On top of the robot's back sits a crossbar that holds what people see, speak to and press. The back is a 5 mm plate leaning back 23°. The bar's axis lies 82 mm above the plate's top edge, measured along the plate, and 18 mm ahead of its front face. M5 threads are at y ±28, 18 and 54 mm below that edge, with a 20 mm cable hole between them. Inside go a camera, 114 mm wide, looking forward through lenses at y −108, −53 and −26, and a 36 mm speaker facing the rear at y 28. A 9.7 mm microphone faces forward at y −65, and a stop button on a 34 × 50 × 2 mm seat faces up at y 85 and takes a 20 N press. Lit caps close both ends, each on a 12 mm spigot that a 2.9 mm tapping screw holds from behind, 6 mm in from the tube's end. The camera's two M3 threads face down, at y −118 and −62, 8 mm ahead of the bar's axis and 18 mm below it; its lenses lie 7 mm below the axis. Two 2.9 mm tapping screws, 40 mm apart along the bar, hold the button's seat. Twenty a year.

So many seats at odd angles would take a complicated mould or several glued pieces. At 20 a year I print the bar in one piece from nylon powder, in PA12.

The body is a tube, 68 mm across and 296 mm long with a 3 mm wall, open at both ends so the camera slides in from the side. Three 15 mm openings serve its lenses. Its screws come up from below, through posts in the tube.

An 80 mm wide neck runs down behind the plate and is 22 mm thick there. Four M5 screws pull it against the plate. A 24 mm wide duct inside leads from the plate's hole into the tube and hides the cables, but for a slit 2 mm high that stays open above the plate's top edge.

Under the stop button the wall grows to a 6 mm pad with a recess for the seat, because that spot is pressed by hand. The speaker gets a ring to sit in, and the microphone a knob 15 mm high that lifts it clear of the tube.

CAD program (CadQuery, mm):

```python
"""Sensor bar. The origin is the middle of the tube's axis; x points forward, y to the robot's left and z up. BAR_AT and the BACK values are in the robot's own coordinates, and place the back plate relative to the bar."""

import math
import cadquery as cq

GLUE = 0.15
BACK_X = 322
BACK_T = 5
BACK_BEND_Z, BACK_R, BACK_ANGLE, BACK_RUN = 620, 1265, 23, 122
BAR_AT = (158, 0, 1309)
BAR_D = 68
BAR_L = 296
BAR_WALL = 3
CAP_SPIGOT, CAP_SCREW_R = 12, BAR_D / 2 - 0.3  # a screw from behind holds each cap
LENSES_Y, LENSES_Z, LENS_D = (-108, -53, -26), -7, 15
STOP_Y, KNOB_Y, KNOB_D, KNOB_H = 85, -65, 22, 15
STOP_SEAT = BAR_D / 2 + 0.5
SEAT = (34, 50, 2)
SEAT_HOLES = [(0, -20), (0, 20)]
SEAT_OPENING = 29
SPEAKER_Y, SPEAKER_D, SPEAKER_L = 28, 36, 12
CAMERA_SCREWS, CAMERA_FLOOR = [(8, -118), (8, -62)], -18
NECK_Y = 40
NECK_T = 22
NECK_SCREWS = [(x, y) for x in (-28, 28) for y in (68, 104)]


def sin(degrees):
    return math.sin(math.radians(degrees))


def cos(degrees):
    return math.cos(math.radians(degrees))


def moved(points, by):
    return [(x + by[0], y + by[1]) for x, y in points]


CROWN = cq.Plane((BACK_X - BACK_R + BACK_R * cos(BACK_ANGLE), 0, BACK_BEND_Z + BACK_R * sin(BACK_ANGLE)), (0, 1, 0), (cos(BACK_ANGLE), 0, sin(BACK_ANGLE)))  # the back plate's straight top
ACROSS = cq.Plane((0, 0, 0), (0, 0, 1), (0, 1, 0))  # along +y; points on it are (z, x)


def rod(d, low, high, at=((0, 0),), on="XY"):
    return cq.Workplane(on).workplane(offset=low).pushPoints(at).circle(d / 2).extrude(high - low)


def block(xs, ys, zs, corner=0):
    body = (
        cq.Workplane("XY", origin=(sum(xs) / 2, sum(ys) / 2, zs[0]))
        .rect(xs[1] - xs[0], ys[1] - ys[0])
        .extrude(zs[1] - zs[0])
    )
    return body.edges("|Z").fillet(corner) if corner else body


def span(size, middle=0):
    return middle - size / 2, middle + size / 2


PILOT = 2.3
PILOT_DEEP = 9

r = BAR_D / 2
crown = cq.Plane(CROWN.origin - cq.Vector(*BAR_AT), CROWN.xDir, CROWN.zDir)
side = cq.Plane(crown.origin, CROWN.yDir, (0, 1, 0))  # x up along the back plate, y ahead of it
axis, top, rear = side.toLocalCoords(cq.Vector(0, 0, 0)), BACK_RUN + 2, -BACK_T - NECK_T

neck = [(55, -BACK_T), (55, rear), (top + 6, rear), (axis.x - 6, axis.y - 23), (axis.x - 16, axis.y + 17), (top, 8), (top, -BACK_T)]
bar = (
    rod(BAR_D, *span(BAR_L), on=ACROSS)
    .union(cq.Workplane(side).polyline(neck).close().extrude(NECK_Y, both=True))
    .union(rod(KNOB_D, r - 4, r + KNOB_H, [(0, KNOB_Y)]))
    .edges(">Z")
    .fillet(6)
    .cut(rod(BAR_D - 2 * BAR_WALL, *span(BAR_L), on=ACROSS))
)

seat, seat_screws = STOP_SEAT - SEAT[2], moved(SEAT_HOLES, (0, STOP_Y))
bar = (
    bar.union(block(span(SEAT[0]), span(SEAT[1], STOP_Y), (seat - 6, seat), 8))
    .union(rod(7, seat - PILOT_DEEP - 1, seat, seat_screws))
    .cut(block(span(SEAT[0] + 0.4), span(SEAT[1] + 0.4, STOP_Y), (seat, BAR_D), 8))
    .cut(rod(SEAT_OPENING, 0, seat, [(0, STOP_Y)]))
    .cut(rod(PILOT, seat - PILOT_DEEP, seat, seat_screws))
)

bar = (
    bar.union(rod(SPEAKER_D + 5, -r, SPEAKER_L + 2.5 - r, [(SPEAKER_Y, 0)], "YZ"))
    .cut(rod(SPEAKER_D + 2 * GLUE, -r, SPEAKER_L - r, [(SPEAKER_Y, 0)], "YZ"))
    .cut(rod(SPEAKER_D - 8, -r, 0, [(SPEAKER_Y, 0)], "YZ"))
)

for x, y in CAMERA_SCREWS:
    bar = bar.union(block(span(20, x), span(16, y), (CAMERA_FLOOR - 9, CAMERA_FLOOR)))
    bar = bar.union(rod(10, 1.5 - r + 1.5, CAMERA_FLOOR, [(x, y)]))

duct = [(73, -BACK_T), (73, rear + 4), (top + 5, rear + 4), (axis.x - 6, axis.y - 15), (axis.x - 13, axis.y + 6), (top + 4, -BACK_T)]
cap_screws = [(y, 0) for y in span(BAR_L - CAP_SPIGOT)]
bar = (
    bar.cut(cq.Workplane(side).polyline(duct).close().extrude(12, both=True))
    .cut(rod(5.5, rear, 0, NECK_SCREWS, crown))
    .cut(rod(LENS_D, 24, r, [(y, LENSES_Z) for y in LENSES_Y], "YZ"))
    .cut(rod(3.4, -r, CAMERA_FLOOR, CAMERA_SCREWS))
    .cut(rod(6.5, -r, CAMERA_FLOOR - 6, CAMERA_SCREWS))
    .cut(rod(9.9, 4, KNOB_D, [(KNOB_Y, r + 7)], "YZ"))  # microphone
    .cut(rod(8, 0, r + 10, [(1, KNOB_Y)]))
    .cut(rod(3.2, -r, 0, cap_screws, "YZ"))
    .cut(rod(6.5, -r, -CAP_SCREW_R, cap_screws, "YZ"))
)

result = bar
```
